A robot's wrist pitches on this shaft. Datum: its middle, z along it.

It is fixed in a steel head with a 12 mm bore, which spans z = ±10.9. On each side a gear turns on it in a bronze bush, bore 12 mm, from 11 to 30.9, and then comes a ball bearing, 12 x 21 x 5 mm, from 30.9 to 35.9. Each gear with its belt loads the shaft with about 400 N, 21 mm from the middle.

At the +z end a stop arm 4 mm thick begins at 37.5. It must turn with the shaft, and be held by a washer and an M4 screw. Nothing may stand beyond z = -37 at the other end. A cable 4.5 mm thick, in a plastic tube 6.9 mm across, crosses the shaft's axis at right angles, through the middle of the head. The stop arm points along the cable. Grape juice gets in here. Twenty a year.

Juice calls for stainless steel, and type 303 turns easily. I keep the whole shaft at 12 mm, so gears and bearings go on from the ends, and grind the journals.

The middle 21 mm is 0.03 mm larger. The shaft enters the head freely and presses in only over the last 21 mm, which fixes it without a pin. That leaves the middle clear for a 7 mm cross hole, through which the cable passes. The hole lies inside the head, which stiffens the shaft there.

The ball bearings carry the shaft 12.4 mm outside each load, so it bends with 400 N × 12.4 mm = 5 N m. Over 170 mm³ that is 29 MPa.

At the +z end two flats, 9 mm apart and square to the cross hole, turn the stop arm, and their shoulders stop it at 37.5. The shaft ends at 41.3, 0.2 mm below the arm's face, so the washer clamps the arm and not the shaft. The M4 thread is 9 mm deep.

The model, in build123d:

```python
"""Cross shaft."""

import math
from build123d import *

LEAD = 0.5
PITCH_STOP = (21, 10, 4, 9)
CHEEK_IN = 32
CHEEK_T = 5
CHEEK_OUT = CHEEK_IN + CHEEK_T
PIVOT_D = 12
HEAD_D = 26
SPINDLE_BORE = 7
THREADS = {3: (0.5, 5.5, 5.7, 1.65, 2.5, 3.4), 4: (0.7, 7, 7.6, 2.2, 3, 4.5), 5: (0.8, 8.5, 9.5, 2.75, 4, 5.5),
           6: (1, 10, 10.5, 3.3, 5, 6.6), 8: (1.25, 13, 14, 4.4, 6, 9)}
M4_DEPTH = 9
HIGH = (Align.CENTER, Align.CENTER, Align.MAX)
PITCH_ARM_N = CHEEK_OUT + 0.5
CROSS_SHAFT = (-36, [(PIVOT_D, -10.5), (PIVOT_D + 0.03, 10.5), (PIVOT_D, PITCH_ARM_N + PITCH_STOP[2] - 0.2)])


def blind_threads(places, d, depth):
    """Tapped holes along -z of each place, drilled three pitches deeper."""
    pitch = THREADS[d][0]
    with Locations(*places):
        Cylinder(d / 2, depth, align=HIGH, mode=Mode.SUBTRACT)
        Cylinder(round(d - pitch, 1) / 2, depth + 3 * pitch, align=HIGH, mode=Mode.SUBTRACT)


def contour(start, steps, inside=False):
    """The (radius, z) line of a stepped shaft or bore, its edges broken by the lead-in; a step's third size is a smaller break for the edge at its end."""
    line, way = [], LEAD if inside else -LEAD
    for k, (d, end, *smaller) in enumerate(steps):
        edge = min([LEAD, *smaller])
        before, after = (steps[j][0] if 0 <= j < len(steps) else 1000 * inside for j in (k - 1, k + 1))
        line += [(d / 2 + way, start), (d / 2, start + LEAD)] if (before - d) * way > 0.5 else [(d / 2, start)]
        line += [(d / 2, end - edge), (d / 2 + math.copysign(edge, way), end)] if (after - d) * way > 0.5 and end - start > 3 * LEAD else [(d / 2, end)]
        start = end
    return line


def lathe_section(shape, bore=None):
    """Half the section of a turned piece; bore is a diameter or a list of steps."""
    start, steps = shape
    bore = [(bore, steps[-1][1])] if isinstance(bore, (int, float)) else bore
    inner = contour(start, bore, inside=True) if bore else [(0, start), (0, steps[-1][1])]
    with BuildSketch(Plane.XZ) as section:
        Polygon(*contour(start, steps), *inner[::-1], align=None)
    return section.sketch


def two_flats(across, z0, z1):
    with Locations((0, 0, (z0 + z1) / 2)), GridLocations(across + 20, 0, 2, 1):
        Box(20, 40, z1 - z0, mode=Mode.SUBTRACT)


with BuildPart() as shaft:
    revolve(lathe_section(CROSS_SHAFT), Axis.Z)
    Cylinder(SPINDLE_BORE / 2, HEAD_D, rotation=(0, 90, 0), mode=Mode.SUBTRACT)  # the cable crosses it, in its tube
    two_flats(PITCH_STOP[3], PITCH_ARM_N, PITCH_ARM_N + PITCH_STOP[2])
    blind_threads([(0, 0, CROSS_SHAFT[1][-1][1])], 4, M4_DEPTH)

result = shaft.part
```
